Background: this piece forms three IEC 60320 C13 outlets in the rear panel of a power bar. Datum: panel's outer face, middle of the gang; x along it, z outward; mm.

- Outlets at x 0 and ±24.4. Pins (2 x 4) at (-2, -7), (2, 0), (-2, 7) from each centre.
- Panel: coated 1.2 steel, window 74 x 33.3. Fitted from outside, without tools.
- Nine spring contacts stand on a plate at z -24.5: 5.0 across y, 22.5 tall. Each has a spine 10.5 tall, 3.7 from its pin centre, toward +x at y -7 and toward -x elsewhere.
- The plate is welded on. Its three cups, 2.7 high, have 15.3 x 22.5 bores with two cut corners, straight for the lowest 1.0, then flared by 25° a side into funnels. Grooves 13.7 x 1.0, 0.9 deep, cross each at y -3.2 and 3.8.
- Pull 50 N, push 100 N.
- 208 V: 2.5 over surfaces between contacts.
- 80,000 a year.

The C13 standard settles the front: a 15.8 x 23 boss in a groove 18 deep. The rest is holding and insulating, in PA6 V0, moulded with two slides.

A 76.3 x 35 flange takes the push. Six arms, 10 x 1.3, catch 0.95 behind the panel; all 50 N on one gives about 28 MPa. Their catching faces slope to take up scatter in sheet and coat. Nylon swells, so the sleeve is 0.8 shorter than the window, and ten tapered crush ribs fill the gap.

Each boss runs back to the plate and is split by two 1.4 ribs into lanes. A ledge 0.05 above each spine stops the contact following the pin out. Across a plain rib end the surface path would be only 2.0, so a tongue 0.8 high enters each groove and makes it 3.6.

The boss ends are moulded 0.25 too large all round for the cups. The ultrasonic weld melts that away, and the melt fills the cups' mouths.

CAD program (FreeCAD, mm):

```python
"""Outlet body. As welded: what stood in the way of the plate's cups has melted, and fills their funnels."""

import math

import FreeCAD as App
import Part
from FreeCAD import Vector

SHEET = 1.2
BOSS, WELL, WELL_DEPTH = (15.8, 23, 4.5, 2), (22.6, 30.2, 6.5, 3), 18
PINS = {"L1": (-2, -7), "PE": (2, 0), "L2": (-2, 7)}
PIN_SLOT, FACE_Z, FACE_WALL, LEAD_IN = (4.8, 2.4), 3.6, 2.6, 0.8  # the boss ends FACE_Z outside the wall
WAYS = 3
PITCH = 24.4
FLANGE, FLANGE_T, DRAFT = (76.3, 35), 2.5, 0.6
SLEEVE, SLEEVE_DEPTH = (PITCH, 32.8, 6.8), 16
WINDOW = (WAYS * PITCH + 0.8, SLEEVE[1] + 0.5)  # nylon swells along the gang
CRUSH_R, CRUSH_L, CRUSH_X = 0.7, 6, -10.4  # tapered ribs take up that play
ARM_X, ARM_W, ARM_ROOT, SLIT, BARB = -2.4, 10, 13, 1.1, 1.2  # two snap arms at each outlet
CATCH = (SHEET + 0.15, SHEET + 0.4)  # a barb's face slopes, to take up the scatter of sheet and coat
HOLLOW, RIB, LANE_DEPTH = (12.7, 19.6, 3.3), 1.4, 24.5  # three lanes, which keep the contacts 5.4 behind the face
LEDGE_W, END_PLAY = 1.4, 0.05  # a ledge over each contact's spine takes the pull of the pin
TONGUE = 0.8  # on each rib, lengthening the creepage to 3.6
WELD_BITE, WELD_DEPTH, RIM_H = 0.25, 1, 2.7  # ultrasonic shear joint: each boss melts into a rim that is too tight for it
SPINE_X = -3.7
SPINE_L = 10.5
CONTACT_TURN = {"L1": 180, "PE": 0, "L2": 0}  # the spine stands toward +x at L1, toward -x elsewhere
WAY_X = [(k - (WAYS - 1) / 2) * PITCH for k in range(WAYS)]
SEATS = {
    pole: App.Placement(Vector(x, y, 0), App.Rotation(Vector(0, 0, 1), CONTACT_TURN[pole]))
    for pole, (x, y) in PINS.items()
}
ARMS_X = [x + ARM_X for x in WAY_X]


def inset(height, taper):
    """How far a tapered wall moves inward over its height."""
    return abs(height) * math.tan(math.radians(taper))


def rounded(points, radius, grow=0, z=0):
    """A closed wire through counterclockwise points, its corners rounded, then offset outward by grow."""
    corners = [Vector(x, y, z) for x, y in points]
    arcs = []
    for i, corner in enumerate(corners):
        before = (corner - corners[i - 1]).normalize()
        after = (corners[(i + 1) % len(corners)] - corner).normalize()
        bend = radius if before.cross(after).z > 0 else -radius  # negative at a re-entrant corner
        inward = Vector(-before.y, before.x, 0)
        inward_after = Vector(-after.y, after.x, 0)
        middle = (inward + inward_after).normalize()
        centre = corner - before * (radius * math.tan(before.getAngle(after) / 2)) + inward * bend
        arcs.append([centre - way * (bend + grow) for way in (inward, middle, inward_after)])
    edges = []
    for i, arc in enumerate(arcs):
        edges.append(Part.LineSegment(arcs[i - 1][2], arc[0]).toShape())
        edges.append(Part.Arc(*arc).toShape())
    return Part.Wire(edges)


def rounded_block(points, radius, height, taper):
    """A block with rounded corners, from z = 0 to the height, narrowing by the taper."""
    end = rounded(points, radius, -inset(height, taper), height)
    return Part.makeLoft([rounded(points, radius), end], True, True)


def keyed(width, height, cut, radius, grow=0, z=0):
    """The C13 outline, with two corners cut on the earth side."""
    x, y = width / 2, height / 2
    points = [(-x, -y), (x - cut, -y), (x, cut - y), (x, y - cut), (x - cut, y), (-x, y)]
    return rounded(points, radius, grow, z)


def keyed_block(outline, height, taper, grow=0):
    """A block of the C13 outline, from z = 0 to the height, narrowing by the taper."""
    end = keyed(*outline, grow=grow - inset(height, taper), z=height)
    return Part.makeLoft([keyed(*outline, grow=grow), end], True, True)


def bar(width, length, height, taper):
    """A rectangular block, from z = 0 to the height, narrowing by the taper."""
    less = inset(height, taper)
    wires = []
    for x, y, z in (
        (width / 2, length / 2, 0),
        (width / 2 - less, length / 2 - less, height),
    ):
        corners = [(-x, -y), (x, -y), (x, y), (-x, y), (-x, -y)]
        wires.append(Part.makePolygon([Vector(a, b, z) for a, b in corners]))
    return Part.makeLoft(wires, True, True)


def gang(part):
    """The part at each way."""
    return [part.translated(Vector(x, 0, 0)) for x in WAY_X]


def outlet_front_room():
    """What the plug enters: the groove round each boss, and the three pin slots."""
    boss = keyed_block(BOSS, WELL_DEPTH, DRAFT).translated(Vector(0, 0, FACE_Z - WELL_DEPTH))
    rim = [edge for edge in boss.Edges if edge.CenterOfMass.z > FACE_Z - 0.01]
    boss = boss.makeChamfer(LEAD_IN, rim)
    room = keyed_block(WELL, -WELL_DEPTH, DRAFT).translated(Vector(0, 0, FACE_Z)).cut(boss)
    slot = bar(*PIN_SLOT, FACE_WALL, -2)
    return room.fuse([slot.translated(Vector(x, y, FACE_Z - FACE_WALL)) for x, y in PINS.values()])


def outlet_lanes():
    """The hollow of each boss, which two ribs part into a lane for each contact."""
    rib_y = PINS["L2"][1] / 2
    width, height, cut = HOLLOW
    x, y = width / 2, height / 2
    inner, outer = rib_y - RIB / 2, rib_y + RIB / 2
    middle = [(-x, -inner), (x, -inner), (x, inner), (-x, inner)]
    upper = [(-x, outer), (x, outer), (x, y - cut), (x - cut, y), (-x, y)]
    lower = [(a, -b) for a, b in reversed(upper)]
    lanes = [
        rounded_block(points, 0.5, LANE_DEPTH + FACE_Z - FACE_WALL, DRAFT)
        for points in (lower, middle, upper)
    ]
    room = Part.makeCompound(lanes).translated(Vector(0, 0, -LANE_DEPTH))
    ledge = bar(LEDGE_W, PINS["L2"][1] - RIB / 2, LANE_DEPTH, -DRAFT)
    at = Vector(SPINE_X, 0, SPINE_L + END_PLAY - LANE_DEPTH)
    return room.cut([ledge.translated(seat.multVec(at)) for seat in SEATS.values()])


def outlet_sleeve():
    """The sleeves of all ways in one, behind the flange."""
    width, height, cut = SLEEVE
    low = []
    for x in WAY_X:
        low += [
            (x - width / 2, -height / 2),
            (x + width / 2 - cut, -height / 2),
            (x + width / 2, cut - height / 2),
        ]
    points = low + [(x, -y) for x, y in reversed(low)]
    return rounded_block(points, 0.7, -SLEEVE_DEPTH, DRAFT)


def outlet_body():
    x, y = FLANGE[0] / 2, FLANGE[1] / 2
    body = rounded_block([(-x, -y), (x, -y), (x, y), (-x, y)], 1.5, FLANGE_T, 2)
    body = body.makeFillet(0.8, [edge for edge in body.Edges if edge.CenterOfMass.z > FLANGE_T - 0.01])

    # stock for the bosses
    stock = Part.Face(keyed(*WELL, grow=-1)).extrude(Vector(0, 0, FACE_Z))
    body = body.fuse(gang(stock)).fuse(outlet_sleeve())

    # the bosses run on behind, to give the leaves their length
    run_on = keyed_block(BOSS, LANE_DEPTH - RIM_H - SLEEVE_DEPTH, -DRAFT, grow=inset(RIM_H, DRAFT))
    body = body.fuse(gang(run_on.translated(Vector(0, 0, RIM_H - LANE_DEPTH))))

    # the funnel centres the boss and takes the flash
    flash = keyed_block(BOSS, RIM_H - WELD_DEPTH, -25, grow=-WELD_BITE)
    body = body.fuse(gang(flash.translated(Vector(0, 0, WELD_DEPTH - LANE_DEPTH))))
    weld = Part.Face(keyed(*BOSS, grow=-WELD_BITE, z=-LANE_DEPTH)).extrude(Vector(0, 0, WELD_DEPTH))
    body = body.fuse(gang(weld))

    # crush ribs
    end_x, end_y = WINDOW[0] / 2 - CRUSH_R, SLEEVE[1] / 4
    side_y = WINDOW[1] / 2 - CRUSH_R
    crush_at = [(x, y) for x in (-end_x, end_x) for y in (-end_y, end_y)]
    crush_at += [(x + CRUSH_X, y) for x in WAY_X for y in (-side_y, side_y)]
    crush = Part.makeCone(
        CRUSH_R, CRUSH_R - inset(CRUSH_L, 3), CRUSH_L, Vector(0, 0, 0), Vector(0, 0, -1)
    )
    body = body.fuse([crush.translated(Vector(x, y, 0)) for x, y in crush_at])

    body = body.cut(gang(outlet_front_room())).cut(gang(outlet_lanes()))

    # a tongue on the end of each rib, 0.3 off its middle toward +y, to meet the plate's groove
    tongue = bar(HOLLOW[0] + TONGUE, TONGUE, -TONGUE, 2)
    for side in (1, -1):
        y = (RIB - TONGUE) / 2 + side * PINS["L2"][1] / 2
        body = body.fuse(gang(tongue.translated(Vector(0, y, -LANE_DEPTH))))

    wall, (near, far) = SLEEVE[1] / 2, CATCH
    slit_w = ARM_W + 2 * SLIT
    slit = Part.makeBox(slit_w, 4, ARM_ROOT, Vector(-slit_w / 2, -2, -ARM_ROOT)).cut(
        Part.makeBox(ARM_W, 4, ARM_ROOT, Vector(-ARM_W / 2, -2, -ARM_ROOT - near))
    )
    barb = [
        (wall - 0.5, -near),
        (wall - 0.5, -ARM_ROOT),
        (wall + BARB, -far - 1),
        (wall + BARB, -far),
        (wall, -near),
        (wall - 0.5, -near),
    ]
    for x in ARMS_X:
        for side in (1, -1):
            body = body.cut(slit.translated(Vector(x, side * wall, 0)))
            profile = Part.makePolygon([Vector(x - ARM_W / 2, side * y, z) for y, z in barb])
            body = body.fuse(Part.Face(profile).extrude(Vector(ARM_W, 0, 0)))
    return body.removeSplitter()


result = outlet_body()
Part.show(result)
```
